- Holds a sloping handle frame at its fixed angle to the upright stem of a lifting tool. The frame hangs from a bolt at its top.
- Datum: an M8 thread in the end of a post on the stem. The post is 18 mm across and is faced to a length that suits this piece.
- Second fixing: an M8 bolt through the frame's rail, 235 mm toward the operator and 137 mm lower. The rail is a 20 mm square tube.
- Both seats are flat and parallel, and face each other with this piece between them.
- Load: an operator leaning on the grips with 300 N causes about 0.7 kN along the line between the bolts, in either direction.
- It must come off with ordinary keys.
- 60 a year.

The load runs along one straight line, so a flat link with two holes is enough. It is cut by laser from 5 mm S235 and painted. A tube would need flattened or welded ends.

The holes are √(235² + 137²) = 272 mm apart. Pushing is the harder case, as a thin strip can buckle. At 22 × 5 mm, treated as pinned at both ends, it would buckle at about 6.4 kN, nine times the load. In tension the section beside a hole is (22 − 9) × 5 = 65 mm², which sees 11 MPa. The seats bear on opposite faces, so the load enters 2.5 mm off the strip's middle. Without help from the clamped ends, that adds 700 × 2.5 / (13 × 5² / 6) = 32 MPa of bending. The total of 43 MPa is still far below the 235 MPa at which the steel yields.

The 9 mm holes give each M8 enough play for a welded frame to line up. The ends are full half rounds of 11 mm radius, so no corner sticks out beside the operator's hands.

The part in build123d (millimetres):

```python
"""Strut, laid flat: the hole for the post is at the origin, and the one for the rail lies along x."""

from functools import cache
from build123d import *

CLEAR = {3: 3.4, 4: 4.5, 5: 5.5, 6: 6.6, 8: 9, 10: 11, 12: 13.5, 16: 17, 20: 22}
STRUT_Z = 490
STRUT_S = 470
STRUT_T = 5
HANDLE_Z, HANDLE_SLOPE = 760, 30
X, Y, Z = Vector(1, 0, 0), Vector(0, 1, 0), Vector(0, 0, 1)
UP = (Align.CENTER, Align.CENTER, Align.MIN)


def at(x=0, y=0, z=0, way=Z, ahead=None):
    """A place whose z points along way."""
    return Plane((x, y, z), x_dir=ahead or (Y if abs(way.X) > 0.9 else X), z_dir=way).location


def bosses(d, length, points, way=Z, mode=Mode.ADD):
    with Locations(*[at(*p, way=way) for p in points]):
        Cylinder(d / 2, length, align=UP, mode=mode)


def holes(d, depth, points, way=Z):
    bosses(d, depth, points, way, Mode.SUBTRACT)


HANDLE_FRAME = Pos(0, 0, HANDLE_Z) * Rot(HANDLE_SLOPE - 90, 0, 0)
STRUT = (HANDLE_FRAME * Pos(0, STRUT_S, 0)).position - Vector(0, 0, STRUT_Z)


@cache
def make_strut():
    with BuildPart() as strut:
        with BuildSketch():
            with Locations((STRUT.length / 2, 0)):
                SlotCenterToCenter(STRUT.length, 22)
        extrude(amount=STRUT_T)
        holes(CLEAR[8], STRUT_T, [(0, 0), (STRUT.length, 0)])
    return strut.part


result = make_strut()
```
